Two gas springs carry the lift-up door of a cabinet, one at each side. This bracket joins a spring's upper end to the door; with two a door, 300 are needed a year.

- It sits on the back of the door frame, an aluminium bar with a flat 11 mm wide. M4 threads may be placed along the flat's centreline.
- The spring's eye turns on a shoulder screw with an M5 thread 6 mm long. The screw's axis runs across the door, 16 mm behind the flat. Its shoulder seats 6.5 mm in from the door's outer edge, and the eye lies inboard of that.
- Nothing may stand out past the door's outer edge, where a panel is 1 mm away.
- The spring pushes along the door when shut, with about 90 N as its rod is pushed in, and mostly into the door when open at 95 degrees, with its rated 70 N.
- The end of the spring's stroke stops the door at 95 degrees, so a push on the open door pulls the bracket away from the flat. The handle is 500 mm from the hinges, and the spring's line then passes 106 mm from them.
- One piece should serve both sides.

With the door shut, 90 N act along the flat and 16 mm above it. Two M4 screws 30 mm apart take that as 90 x 16 / 30 = 48 N of pull on one of them, which is little.

For the screws the worst case is the open door, pushed on against its stop. A hand is taken to push with 100 N at the handle, and one spring to stop first: 100 x 500 / 106 = 470 N, of which 430 N pull straight off the flat and 190 N along it. The eye's middle lies 4.5 mm inboard of the screws, and the foot tips on its outer edge, 5.5 mm outboard of them, so one screw takes 430 x 10 / 5.5 / 2 + 190 x 16 / 30 = 490 N. An M4 screw with 6 mm of thread in aluminium holds several times that.

The foot is as wide as the flat, 11 mm, and 42 long. At 5 mm thick it takes countersunk heads. The ear is 6.5 mm thick, which fills the room between the shoulder's seat and the door's edge and gives the M5 thread its full 6 mm. At its root, 14 mm wide, the stress from the spring's push stays under 10 MPa, even with the eye to one side of the ear. The push on the open door brings it to about 45 MPa, a fifth of what aluminium 6061-T6 bears, so size comes from the screws and not from strength.

Fillets of 3.2 mm join ear and foot, and end just short of the countersinks. The shape is the same above and below its axis, so turned over it fits the other side. At 300 a year it is milled from aluminium.

The model, in CadQuery:

```python
"""Spring lug."""

import cadquery as cq

CLEAR = {3: 3.4, 4: 4.5, 5: 5.5}

DOOR_X = 394
DOOR_Y = (-22, -6)
DOOR_BAR = 15
DOOR_REBATE = 4
DOOR_FOOT_T = 5
GAS_X = 384
GAS_Y = 10
GAS_PIN_L = 7
GAS_SEAT = GAS_X + GAS_PIN_L / 2
LUG_SCREW_ZS, LUG_SCREW_X = (-15, 15), DOOR_X - (DOOR_BAR - DOOR_REBATE) / 2


def countersunk(body, plane, points, m):
    """For an ISO 10642 head."""
    return body.copyWorkplane(cq.Workplane(plane)).pushPoints(points).cskHole(CLEAR[m], 2.24 * m, 90)


def make_spring_lug():
    """About the gas spring's pin, for the right side; turned over it serves the left."""
    foot_y = (DOOR_Y[1] - GAS_Y, DOOR_Y[1] + DOOR_FOOT_T - GAS_Y)
    out, ear_r = DOOR_X - GAS_SEAT, 7
    foot_z = LUG_SCREW_ZS[1] + 6
    fillet_r = 3.2

    foot = cq.Workplane("XY").box(
        DOOR_BAR - DOOR_REBATE, DOOR_FOOT_T, 2 * foot_z, centered=(False, False, True)
    ).translate((out - DOOR_BAR + DOOR_REBATE, foot_y[0], 0))

    ear = (
        cq.Workplane("YZ")
        .moveTo(0, ear_r)
        .threePointArc((ear_r, 0), (0, -ear_r))
        .lineTo(foot_y[1] + fillet_r, -ear_r)
        .tangentArcPoint((foot_y[1], -ear_r - fillet_r), relative=False)
        .lineTo(foot_y[1], -foot_z)
        .lineTo(foot_y[0], -foot_z)
        .lineTo(foot_y[0], foot_z)
        .lineTo(foot_y[1], foot_z)
        .lineTo(foot_y[1], ear_r + fillet_r)
        .tangentArcPoint((foot_y[1] + fillet_r, ear_r), relative=False)
        .close()
        .moveTo(0, 0)
        .circle(5 / 2)
        .extrude(out)
    )

    screw_plane = cq.Plane(
        origin=(LUG_SCREW_X - GAS_SEAT, foot_y[1], 0), xDir=(0, 0, 1), normal=(0, 1, 0)
    )
    return countersunk(foot.union(ear), screw_plane, [(z, 0) for z in LUG_SCREW_ZS], 4)


result = make_spring_lug()
```
